To measure a ream's height, the palletizer lowers a button onto it with a small air cylinder. The cylinder's rod is too short, and this part extends it.

Above, the piston rod is 12 mm thick and ends in a male M8 thread, 14 mm long. Below comes a collar, 20 mm thick, and through it the button's M8 stud, which stands 10 mm above the collar. From the piston rod's shoulder to the collar's top face is 116 mm.

The cylinder pushes with 295 N along the axis, at 200 mm/s. There is 20 mm of free radius. The part hangs over clean sheets, so it must not shed rust or paint. We build 20 a year.

Rust or paint flakes would fall on the sheets, so the rod is bare stainless steel 304. It is turned from 14 mm bright bar, which needs no work on its outside: face to 116 mm, drill and tap both ends.

Both neighbours have male M8 threads, so both ends are M8 holes. The upper is 19 mm deep for a 14 mm thread, the lower 15 mm for 10 mm, so each joint closes on its faces with 5 mm to spare.

A 14 mm bar leaves 3 mm of wall round the threads, and its end gives the 12 mm piston rod a full shoulder. Stress at the threads is 295 / 104 mm² = 2.8 MPa. There are no spanner flats, so the rod is tightened by gripping its outside in soft jaws.

The model, in CadQuery:

```python
"""Feeler rod."""

import cadquery as cq

FEELER_RANGE = (-62, 63)
ARM_Z = 1208
ARM_H = 140
ARM_WALL = 4
FEELER_BODY = (40, 40, 152)
FEELER_ROD = 12
FEELER_PAD = (45, 20)
FEELER_Z = 988
FEELER_STUD = (8, 30)
FEELER_FACE = ARM_Z + ARM_H - ARM_WALL - FEELER_BODY[2]
FEELER_OUT = FEELER_RANGE[1] + 5


def make_feeler_rod():
    length = FEELER_FACE - FEELER_OUT - FEELER_Z - FEELER_PAD[1]
    return (
        cq.Workplane("XY")
        .circle((FEELER_ROD + 2) / 2)
        .extrude(length)
        .faces(">Z")
        .workplane()
        .hole(8, 19)
        .faces("<Z")
        .workplane()
        .hole(FEELER_STUD[0], FEELER_STUD[1] - FEELER_PAD[1] + 5)
    )


result = make_feeler_rod()
```
